A gas spring of 200 N balances a hinged tray through this arm, at the tray's right rear corner. Measure forward and up from the hinge axis. With the tray shut, the spring's M6 ball stud sits 32 forward and 111 up; the spring's other end is 309 forward and 60 up, and its line runs 11 mm outboard of the arm. The arm rises through a floor slot 7 mm wide, 16 to 117 forward, centred 34 mm inboard of the tray's end wall. At 65° open it must land on a buffer 138 forward, whose top is 6.5 up. The tray's walls are 1 mm stainless; the rear one is 5 forward, with a 12 mm lip at the top and hinge rivets 14 down. 600 a year.

The tray's walls are thin, so the arm has to spread its load. I fold it from 3 mm 304, which spot welds to them.

The upright plate is 3 mm in a 7 mm slot, with 2 mm free on each side. Below the slot it steps outward to a pad 142 mm long on the end wall. A separate tab turns down on the rear wall, in the spring's line, and takes the push there directly. Pad and tab lie 25 to 64 mm below the hinge axis, clear of the hinge rivets.

The plate is broad at the root and narrows towards the 6.6 mm stud hole. The spring's offset twists it with 200 N × 12.5 mm = 2.5 Nm, which is light for this section. The upper end carries a nose whose lower edge lies flat on the buffer at 65°.

The model, in build123d:

```python
"""Right arm. Welded to both walls of the tray's rear corner, it steps in and rises into the bay to its gas spring; its nose lands on the buffer.
Drawn with the tray shut, from the middle of the tray's underside: x to the right, y to the rear, z up. The hinge axis lies at y = 291.5, z = 100."""

from math import cos, radians, sin
from build123d import *

LENGTH = 1175
WIDTH = 575
SEAM = 100
END, SIDE = LENGTH / 2, WIDTH / 2
THIN = 1
MEDIUM = 1.5
HEAVY = 3
CLEAR = {3: 3.4, 4: 4.5, 5: 5.5, 6: 6.6}
TRAY_SWING = 65
KNUCKLE = 8
HINGE_Y = SIDE + KNUCKLE / 2
ARM_X, ARM_YS, ARM_PAD_Z, ARM_STEP_Z, ARM_BALL, ARM_NOSE = 551, (130, 272), 36, 75, (114, 18), (150, 26)
BUFFER_H = 5


def flange(corner, out, up, length, height, t, wing=0):
    """A square bend and its leg, about the middle of the outer corner line; wings close a box's corner."""
    plane = Plane(corner, x_dir=out, z_dir=Vector(out).cross(Vector(up)))
    with BuildPart() as bent:
        with BuildSketch(plane), Locations((-2 * t, 2 * t)):
            Circle(2 * t)
            Circle(t, mode=Mode.SUBTRACT)
            Rectangle(2 * t, 2 * t, align=(Align.MIN, Align.MAX), mode=Mode.INTERSECT)
        extrude(amount=length / 2, both=True)
        with BuildSketch(plane), Locations((-t, 2 * t)):
            Rectangle(t, height - 2 * t, align=Align.MIN)
        extrude(amount=length / 2 + wing, both=True)
    return bent.part


def swung(ahead, above):
    """y and z of the shut tray's point that lies so far from the hinge when the tray is open."""
    c, s = cos(radians(TRAY_SWING)), sin(radians(TRAY_SWING))
    return HINGE_Y - ahead * c + above * s, SEAM + ahead * s + above * c


BALL_Y, BALL_Z = swung(*ARM_BALL)
s = 1

t, (front, rear), edge = HEAVY, ARM_YS, MEDIUM + BUFFER_H
middle, wall, root, clear = (front + rear) / 2, END - THIN, ARM_STEP_Z + t, SEAM - 5
back, tab_x, tab_w = SIDE - THIN, s * (wall + ARM_X) / 2, wall - ARM_X - 4 * t
with BuildPart() as arm:
    with BuildSketch(Plane.YZ.offset(s * (ARM_X + t / 2))) as outline:
        Polygon((front, root), (rear, root), (rear, BALL_Z + 5), swung(*ARM_NOSE), swung(ARM_NOSE[0], edge),
                swung(ARM_BALL[0], edge), (HINGE_Y - ARM_BALL[0], clear), (front, clear), align=None)
        fillet(outline.vertices().sort_by(Axis.Y)[2:], 3)
        with Locations((BALL_Y, BALL_Z)):
            Circle(CLEAR[6] / 2, mode=Mode.SUBTRACT)
    extrude(amount=t / 2, both=True)
    add(flange((s * ARM_X, middle, ARM_STEP_Z - t), (0, 0, -1), (s, 0, 0), rear - front, wall - ARM_X - 2 * t, t))
    add(flange((s * wall, middle, ARM_STEP_Z), (s, 0, 0), (0, 0, -1), rear - front, ARM_STEP_Z - ARM_PAD_Z, t))
    with Locations((tab_x, rear, ARM_STEP_Z)):  # the tab on the rear wall lies in the gas spring's line
        Box(tab_w, back - 2 * t - rear, t, align=(Align.CENTER, Align.MIN, Align.MAX))
    add(flange((tab_x, back, ARM_STEP_Z), (0, 1, 0), (0, 0, -1), tab_w, ARM_STEP_Z - ARM_PAD_Z, t))

result = arm.part
```
